Each digit of a powered hand turns on a 3 mm pin, driven by a worm whose axis runs lengthwise 11.2 mm above it. One housing, 1,250 a year, must carry pin, worm and gearmotor; sizes are from the pin.

The gearmotor's face is 20 mm behind; its nose has an 11.5 mm register 2 mm long, then M11 x 0.75 to 5 mm. The worm's 9.8 mm thread runs from 5 mm behind to 3.2 ahead, between a 10 mm bush behind and a 5 mm one ahead. It enters from the motor's end.

The 15.9 mm wheel and the digit's plates fill 5.3 mm to one side and 6.3 to the other, and swing 90 degrees. A 3 mm link pin stands 4 mm ahead and 4 above, on the narrower side. On the wider side, from 3 mm off the middle outward, a finger's spiral return spring needs room up to 7.7 mm above the pin, from 8 mm behind to 2.5 ahead. A finger's cap is held by an M2 screw in each flank, 12.5 mm behind and 11.2 above. The seat is level with the pin, with M2.5 clearance holes 25.5 and 32.5 mm behind. Digits stand 19.2 mm apart at their pins, and the fingers fan out by 3 degrees from one to the next, so their housings close up toward the motors. Worm thrust reaches 1,170 N.

The worm's bearings and the gearhead must share one axis, so the housing is one block of 7075, and register and both bush seats are reamed in line in one set-up. At 1,250 a year it is milled.

It is 16 mm wide, which leaves 3.2 mm to the next housing at the pins and 2.2 mm at the motor's end. The fork is 11.8 mm wide, 0.1 mm clear on each side of the plates. It lies off centre, so the cheek on the link's side is 2.6 mm thick against 1.6, and that cheek holds the link's pin in a 4 mm seat.

From the motor's end come a 10.3 mm core hole, the 10 mm seat, a 10.25 mm room for the worm and the 5 mm seat. The 9.8 mm thread can therefore pass the larger seat before its bush goes in. Above that seat 1.8 mm of roof remains.

A step in the fork's roof, 5 mm above the pin, stops the shut digit. A foot 10 mm wide and 4.5 mm thick runs back under the motor and is tapped for the two M2.5 screws.

CAD program (build123d, mm):

```python
"""Drive housing."""

from build123d import *

CAP_SCREW_X = -12.5
MODULE = 0.7
TEETH = 20
WORM_D = 8.4
WORM_Z = (MODULE * TEETH + WORM_D) / 2
LEAD_IN = 0.3
NOSE_D = 11
NOSE_L = 5
REGISTER_D = 11.5
REGISTER_L = 2
NOSE_BUSH_D = 5
BORE_END = 4
BACK_BUSH_D = 10
NOSE_CORE, BACK_SEAT_FROM, BACK_SEAT_TO, WORM_ROOM = 10.3, -10.2, -5.7, 10.25  # the seat lies between the nose's core hole and the worm's room
HOUSING_W, HOUSING_BACK, HOUSING_FRONT, HOUSING_TOP, HOUSING_STEP, CHEEK_LOW = 16, -20, 7, 18, -5, -5
SLOT_SIDES, SLOT_BACK, SLOT_TOP, SLOT_R = (-5.4, 6.4), -11, 7.2, 2.1  # the thicker cheek carries the link's pin
LEDGE_X, LEDGE_Z = -7.1, 5  # a step in the fork's roof, which stops a digit that is shut
FOOT_W, FOOT_T, FOOT_BACK, FOOT_SCREWS = 10, 4.5, -36, (-25.5, -32.5)
HOUSING_SIDE = ((FOOT_BACK, 0), (-8, 0, 4), (-3, CHEEK_LOW, 4), (HOUSING_FRONT, CHEEK_LOW, 6), (HOUSING_FRONT, 20), (FOOT_BACK, 20))
NOSE_TAP_L, REGISTER_DEPTH = NOSE_L + 1.2, REGISTER_L + 0.2
PIN_D = 3
ANCHOR_SEAT = 4
DRIFT_D = 2
ANCHOR = (4, 4)
COIL_POCKET, COIL_POCKET_R, COIL_POCKET_TOP = (-8, 2.5, 3), 1.6, 7.7  # back, front and inner side of the spiral's room in the fork's roof
ALONG = Rot(Y=90)
CUT, KEEP = Mode.SUBTRACT, Mode.INTERSECT


def outline(corners):
    """A face through corners (x, y) or (x, y, radius)."""
    turn = sum(a[0] * b[1] - b[0] * a[1] for a, b in zip(corners, (*corners[1:], corners[0])))
    face = Face(Wire.make_polygon([c[:2] for c in (corners if turn > 0 else corners[::-1])]))
    for c in corners:
        if len(c) > 2:
            face = face.fillet_2d(c[2], [face.vertices().sort_by_distance((*c[:2], 0))[0]])
    return face


def prism(face, plane, start, end):
    """A face laid on a plane and drawn out from start to end along its normal."""
    return Solid.extrude(plane.offset(start) * face, plane.z_dir * (end - start))


def side(corners, y0, y1):
    """An outline in x and z, from y0 to y1."""
    return prism(outline(corners), Plane.XZ, -y1, -y0)


def block(x0, x1, y0, y1, z0, z1):
    return Solid.make_box(x1 - x0, y1 - y0, z1 - z0, Plane((x0, y0, z0)))


def rod(d, a, b):
    way = Vector(b) - Vector(a)
    return Solid.make_cylinder(d / 2, way.length, Plane(a, z_dir=way))


def rod_x(d, y, z, x0, x1):
    return rod(d, (x0, y, z), (x1, y, z))


def rod_y(d, x, z, y0, y1):
    return rod(d, (x, y0, z), (x, y1, z))


def rod_z(d, x, y, z0, z1):
    return rod(d, (x, y, z0), (x, y, z1))


def sink(d, at, way):
    """A 90 degree countersink, d across at its mouth."""
    return Solid.make_cone(d / 2 + 0.2, 0, d / 2 + 0.2, Plane(Vector(at) - Vector(way) * 0.2, z_dir=way))


def mouth(d, at, way):
    """The lead-in of a bore."""
    return sink(d + 2 * LEAD_IN, at, way)


def rounded_box(x0, x1, y0, y1, r):
    return outline(((x0, y0, r), (x1, y0, r), (x1, y1, r), (x0, y1, r)))


def turned(profile):
    """A piece turned about z from its half section (diameter, z)."""
    with BuildPart() as p:
        with BuildSketch(Plane.XZ):
            add(outline([(d / 2, z) for d, z in profile]))
        revolve(axis=Axis.Z)
    return p.part


def housing_section(more=0.0, low=CHEEK_LOW):
    half, top = HOUSING_W / 2 + more, HOUSING_TOP + more
    return outline(((-half, low), (half, low), (half, top, 6.5 + more), (-half, top, 6.5 + more)))


def nose_section(more=0.0, low=CHEEK_LOW):
    half, top, shoulder = HOUSING_W / 2 + more, WORM_Z + 3.9 + more, 9 + more
    return outline(((-half, low), (half, low), (half, shoulder), (2 + more, top), (-2 - more, top), (-half, shoulder)))


def fork_plan(back):
    return rounded_box(back, 20, *SLOT_SIDES, SLOT_R)


def coil_pocket():
    return rounded_box(*COIL_POCKET, SLOT_SIDES[1], COIL_POCKET_R)


def back_cone(d):
    """The place (diameter, x) on the lead-in of the back bush's seat, which the bush's collar stops in."""
    return d, BACK_SEAT_FROM - (d - BACK_BUSH_D) / 2


def stud(profile):
    return turned(((0, profile[0][1]), *profile, (0, profile[-1][1])))


half = HOUSING_W / 2
with BuildPart() as p:
    with BuildSketch(Plane.YZ.offset(HOUSING_BACK)):
        add(housing_section())
    extrude(amount=HOUSING_STEP - HOUSING_BACK)
    with BuildSketch(Plane.YZ.offset(HOUSING_STEP)):
        add(nose_section())
    extrude(amount=HOUSING_FRONT - HOUSING_STEP)
    add(side(HOUSING_SIDE, -half - 1, half + 1), mode=KEEP)
    add(block(FOOT_BACK, HOUSING_BACK, -FOOT_W / 2, FOOT_W / 2, 0, FOOT_T))
    # fork for wheel, side plates and link, with the ledge and the return spring's pocket in its roof
    for back, top in ((SLOT_BACK, LEDGE_Z), (LEDGE_X, SLOT_TOP)):
        add(prism(fork_plan(back), Plane.XY, CHEEK_LOW, top), mode=CUT)
    add(prism(coil_pocket(), Plane.XY, CHEEK_LOW, COIL_POCKET_TOP), mode=CUT)
    left, right = SLOT_SIDES
    add(prism(outline(((left - 2 * LEAD_IN, CHEEK_LOW - LEAD_IN), (right + 2 * LEAD_IN, CHEEK_LOW - LEAD_IN), (right, CHEEK_LOW + LEAD_IN),
                       (left, CHEEK_LOW + LEAD_IN))), Plane.YZ, SLOT_BACK, HOUSING_FRONT), mode=CUT)
    # core hole, lead-in and seat of the back bush, and the worm's room
    add(Pos(0, 0, WORM_Z) * ALONG * stud(((NOSE_CORE, HOUSING_BACK), back_cone(NOSE_CORE), back_cone(BACK_BUSH_D), (BACK_BUSH_D, BACK_SEAT_TO),
                                          (WORM_ROOM, BACK_SEAT_TO), (WORM_ROOM, BORE_END))), mode=CUT)
    # M11 x 0.75 and the register for the gearhead's nose; seat of the nose bush
    add(rod_x(NOSE_D, 0, WORM_Z, HOUSING_BACK, HOUSING_BACK + NOSE_TAP_L), mode=CUT)
    for d, x0, x1 in ((REGISTER_D, HOUSING_BACK, HOUSING_BACK + REGISTER_DEPTH), (NOSE_BUSH_D, BORE_END, HOUSING_FRONT)):
        add(rod_x(d, 0, WORM_Z, x0, x1), mode=CUT)
        add(mouth(d, (x0, 0, WORM_Z), (1, 0, 0)), mode=CUT)
    # knuckle pin, link anchor with a hole to drive it out, M2 for the cap
    add(rod_y(PIN_D, 0, 0, -half, half), mode=CUT)
    for s in (1, -1):
        add(mouth(PIN_D, (0, s * half, 0), (0, -s, 0)), mode=CUT)
    add(rod_y(ANCHOR_SEAT, *ANCHOR, -half, 0), mode=CUT)
    add(mouth(ANCHOR_SEAT, (ANCHOR[0], -half, ANCHOR[1]), (0, 1, 0)), mode=CUT)
    add(rod_y(DRIFT_D, *ANCHOR, 0, half), mode=CUT)
    add(rod_y(2, CAP_SCREW_X, WORM_Z, -half, half), mode=CUT)
    for x in FOOT_SCREWS:
        add(rod_z(2.5, x, 0, 0, FOOT_T), mode=CUT)

result = p.part
```
